- Closes the chassis of an indoor robot and carries the deck's posts; 60 a year.
- Positions x/y in mm, from wheel axle and centreline; z from its underside.
- Posts Ø20, above and below, joined by M8 screws: −114/±88, 36/±88.
- From below, with screws from above: buffer posts M6 6/±126, −142/±126; lock blocks M5 −164/±122.5, −164/±134.5; lidar hanger M4 156/±48.
- Door posts below, M4: −217.5/±88, −217.5/±104. The covers' lips lie flat over these heads.
- Shell lips, at z 5, take one M4 screw each from above: 108/±186.
- The lidar's Ø48 head rises through at 156/0.
- Cable sleeves Ø31.6: −150/96, 84/±120.
- Light strips, 44 × 7, stick underneath at 140/±178.
- Shell inside at this height: y ±199.6, with a 6 mm radius under the lip.
- Each lock hangs beside its block and pulls or pushes up to 280 N at −164/±147.

This is a flat lid with many holes, so it is laser cut from 5 mm mild steel, drilled and tapped in a jig, and powder coated.

The sides stop at y ±193. The shell's inner radius begins at 193.6 mm, so the plate's top edge just clears it and the lip can lie flat. The door post screws are countersunk for the same reason. The lip screws have threads in the plate, because nobody can reach a nut once the chassis is closed.

The lidar gets a 52 mm hole, 2 mm clear all round, and the sleeves 32 mm.

A lock pulls about 77 mm from the nearest M8 post. 280 N × 77 mm over a strip some 100 mm wide (417 mm³) gives 52 MPa, and mild steel yields at about 235.

The model, in FreeCAD:

```python
"""Chassis top."""

import FreeCAD as App
import Part
from FreeCAD import Vector

WAIST_X = -39
SHELL_PLAN = (-238, 220, 208, 86, 105)  # rear, front, half width, rear and front corner radius
SHELL_LIP = 20
LIP_SCREW = (108, 186)
SHELL_END = 96  # the two side shells end here, at the dock panel and under the visor
TOP_T = 5
POSTS = [(WAIST_X + x, y) for x in (-75, 75) for y in (-88, 88)]
ROCKER_Y = 126
ROCKER_W = 30
BUFFER_X = (6, -142)
LOCK_X = -164
LOCK_BLOCK = (20, 25)
LOCK_BLOCK_SCREWS = [(0, -6), (0, 6)]
LIDAR_X = 156
LIDAR_HANGER_Y = 48
DOOR_POST_X = SHELL_PLAN[0] + 20.5
DOOR_SCREW_Y = 8
REAR_WAY, LEFT_WAY, RIGHT_WAY, WAY_D = (-150, 96), (84, 120), (84, -120), 32  # cable holes through top and tray
WAYS = [REAR_WAY, LEFT_WAY, RIGHT_WAY]
CLEAR = {2: 2.4, 2.5: 2.9, 3: 3.4, 4: 4.5, 5: 5.5, 6: 6.6, 8: 9}


def outline(plan, thickness, inset=0):
    """The plan of one of the base's bodies, as a plate."""
    rear, front, half, rear_r, front_r = plan[0] + inset, *(v - inset for v in plan[1:])
    body = Part.makeBox(front - rear, 2 * half, thickness, Vector(rear, -half, 0))
    for x, radius in ((rear, rear_r), (front, front_r)):
        corners = [
            e for e in body.Edges
            if abs(e.CenterOfMass.x - x) < 1e-4
            and abs(abs(e.CenterOfMass.y) - half) < 1e-4
            and abs(e.CenterOfMass.z - thickness / 2) < 1e-4
        ]
        body = body.makeFillet(radius, corners)
    return body


def pierced(body, holes):
    """A plate with round holes (x, y, diameter)."""
    return body.cut([Part.makeCylinder(d / 2, TOP_T + 2, Vector(x, y, -1)) for x, y, d in holes])


def countersunk(body, spots, thread):
    """A plate with its clearance holes countersunk from above."""
    r, sink = CLEAR[thread] / 2, 2.24 * thread
    depth = sink / 2 - r
    return body.cut([Part.makeCone(r, sink / 2 + 2, depth + 2, Vector(x, y, TOP_T - depth)) for x, y in spots])


BUFFERS = [(x, side * ROCKER_Y) for side in (-1, 1) for x in BUFFER_X]
LOCK_BLOCK_Y = ROCKER_Y + (ROCKER_W - LOCK_BLOCK[1]) / 2
LOCK_SCREWS = [(LOCK_X + x, side * LOCK_BLOCK_Y + y) for side in (-1, 1) for x, y in LOCK_BLOCK_SCREWS]
DOOR_POST_SCREWS = [(DOOR_POST_X, side * SHELL_END + y) for side in (-1, 1) for y in (-DOOR_SCREW_Y, DOOR_SCREW_Y)]
HANGER_SCREWS = [(0, -LIDAR_HANGER_Y), (0, LIDAR_HANGER_Y)]

holes = [(*p, CLEAR[8]) for p in POSTS] + [(*p, CLEAR[6]) for p in BUFFERS] + [(*p, CLEAR[5]) for p in LOCK_SCREWS] + [(*p, WAY_D) for p in WAYS] + [(LIDAR_X, 0, 52)]
holes += [(LIDAR_X + x, y, CLEAR[4]) for x, y in HANGER_SCREWS] + [(*p, CLEAR[4]) for p in DOOR_POST_SCREWS]
holes += [(LIP_SCREW[0], side * LIP_SCREW[1], 4) for side in (-1, 1)]  # M4 threads, at their full diameter

top = pierced(outline(SHELL_PLAN, TOP_T, SHELL_LIP - 5), holes)
result = countersunk(top, DOOR_POST_SCREWS, 4)
Part.show(result)
```
